A steel pallet that rocks 7° each way, some 70 times a second, sets the pace of a toy's clockwork, and it needs a shaft. From the motor's middle, the shaft runs between two 0.5 mm plates whose inner faces are at ±6.7 mm, in 1.55 mm holes, and legs move past outside at ±7.9 mm. The pallet has a 2.12 mm bore, is 1.5 mm thick, and must sit squarely at -3.15 to -1.65 mm without slipping, to line up with the wheel that strikes it with up to 0.4 N. The second plate is lowered over four such shafts at once, by hand, 100,000 times a year, and the bearings get one drop of oil.

Small pivots make little friction, so the ends are 1.5 mm in diameter, with 0.05 mm of play in the plates. Between them the shaft is 2 mm thick, and shoulders at ±6.55 mm leave 0.15 mm to each plate.

The pivots end at ±7.6 mm. That is 0.4 mm beyond the plates and still clear of the legs. Their tips taper by 0.4 mm, so that the plate finds all its shafts as it comes down.

The pallet's seat is 2.2 mm across a rolled knurl, 0.08 mm more than the bore, and grips without a key. A short lead, which widens from 2.1 mm to the seat's 2.2 mm, centres the pallet. It is pressed up to a collar, 3.4 mm in diameter and 0.7 mm wide, that squares it and sets its place.

C10C wire is headed to this form: pivots extruded, seat and collar upset. Then the shaft is tumbled and oiled.

CAD program (CadQuery, mm):

```python
"""Pallet shaft."""

import cadquery as cq

RUN = 0.1  # the lead starts so much thinner than the seat
PLATE_X = 6.7
END_PLAY = 0.15
PIVOT_D = 1.5
PIVOT_END = 7.6
PIVOT_POINT = 0.4
LEAD_IN = 0.2
WHEEL_T = 0.6
ESCAPE_PINION_X1 = -2.7
PALLET_T = 1.5
PALLET_SHAFT_D, PALLET_SEAT_D, PALLET_COLLAR_D, PALLET_COLLAR_L = 2, 2.2, 3.4, 0.7
THRUST_X = PLATE_X - END_PLAY
PALLET_X = ESCAPE_PINION_X1 + (WHEEL_T - PALLET_T) / 2


def pivoted(diameter, middle):
    """The half outline of a shaft between the plates, with a pointed pivot at each end and the given outline in its middle."""
    end = [(0, PIVOT_END), (PIVOT_D / 2 - PIVOT_POINT, PIVOT_END), (PIVOT_D / 2, PIVOT_END - PIVOT_POINT), (PIVOT_D / 2, THRUST_X), (diameter / 2, THRUST_X)]
    return [(r, -z) for r, z in end] + [(diameter / 2, middle[0][1]), *middle, (diameter / 2, middle[-1][1])] + end[::-1]


PALLET_SEAT = [((PALLET_SEAT_D - RUN) / 2, PALLET_X - 2 * LEAD_IN), (PALLET_SEAT_D / 2, PALLET_X - LEAD_IN), (PALLET_SEAT_D / 2, PALLET_X + PALLET_T),
               (PALLET_COLLAR_D / 2, PALLET_X + PALLET_T), (PALLET_COLLAR_D / 2, PALLET_X + PALLET_T + PALLET_COLLAR_L)]
profile = pivoted(PALLET_SHAFT_D, PALLET_SEAT)

result = cq.Workplane("XZ").polyline(profile).close().revolve(360, (0, 0, 0), (0, 1, 0))
```
